Inside a clock's hoop, four nuts hold the arm on. Please design the part that spreads their pull.

Measure from the point where the arm's axis meets the hoop's inner surface. That surface has a radius of 181.5 mm and curves in one direction only; the hoop is 1.5 mm aluminium. Across the curve, flanges leave 67 mm clear, centred on the axis. Outside the hoop stands the arm, a tube 56 mm across with a 2 mm wall.

M5 bolts come through on a 32 mm square and end 14 mm inside the hoop's surface. Each takes a washer 10 mm across and 1 mm thick and a lock nut 6.2 mm high, tightened to 2 kN. The clock adds a bending moment of 21 N m at this joint. It is hidden, dry and indoors. Yearly need: 10,000.

Each bolt pulls 2 kN about 4.4 mm inside the line of the tube wall, a bending moment of 8,800 N mm. Spread over a quarter of the tube's circumference, less the hole, that would put some 640 MPa in the 1.5 mm hoop, which would yield. With 3.8 mm of plate at the bolts it falls to about 100 MPa.

One side is round to the hoop's 181.5 mm radius, and the other is flat so that the washers sit square. The plate is 4.5 mm thick in the middle and 2 mm at its edges. That section is constant, so it is an extrusion in 6063-T6, sawn to 64 mm and drilled 5.5 mm from the flat side.

At 60 x 64 mm it reaches past the tube on every side and clears each flange by 1.5 mm. About 2 mm of bolt shows beyond the nut.

The model, in FreeCAD:

```python
"""Backing plate. Round to the band, flat under the nuts."""

import math

import FreeCAD as App
import Part
from FreeCAD import Vector

BAND_R = 183
BAND_T = 1.5
BAND_IN = BAND_R - BAND_T
BOLT_PITCH = 32
BOLT_HOLE = 5.5
BACKING_W, BACKING_L, BACKING_T = 60, 64, 4.5
BOLTS = [(x * BOLT_PITCH / 2, y * BOLT_PITCH / 2) for x in (-1, 1) for y in (-1, 1)]

# Height of the round underside at the long edges
EDGE_Z = BAND_IN - math.sqrt(BAND_IN**2 - (BACKING_W / 2) ** 2)

x0 = -BACKING_L / 2
left = Vector(x0, -BACKING_W / 2, EDGE_Z)
right = Vector(x0, BACKING_W / 2, EDGE_Z)
top_right = Vector(x0, BACKING_W / 2, BACKING_T)
top_left = Vector(x0, -BACKING_W / 2, BACKING_T)

profile = Part.Wire([
    Part.Arc(left, Vector(x0, 0, 0), right).toShape(),
    Part.LineSegment(right, top_right).toShape(),
    Part.LineSegment(top_right, top_left).toShape(),
    Part.LineSegment(top_left, left).toShape(),
])
plate = Part.Face(profile).extrude(Vector(BACKING_L, 0, 0))

holes = [Part.makeCylinder(BOLT_HOLE / 2, BACKING_T + 2, Vector(x, y, -1)) for x, y in BOLTS]
plate = plate.cut(holes)

result = plate
Part.show(result)
```
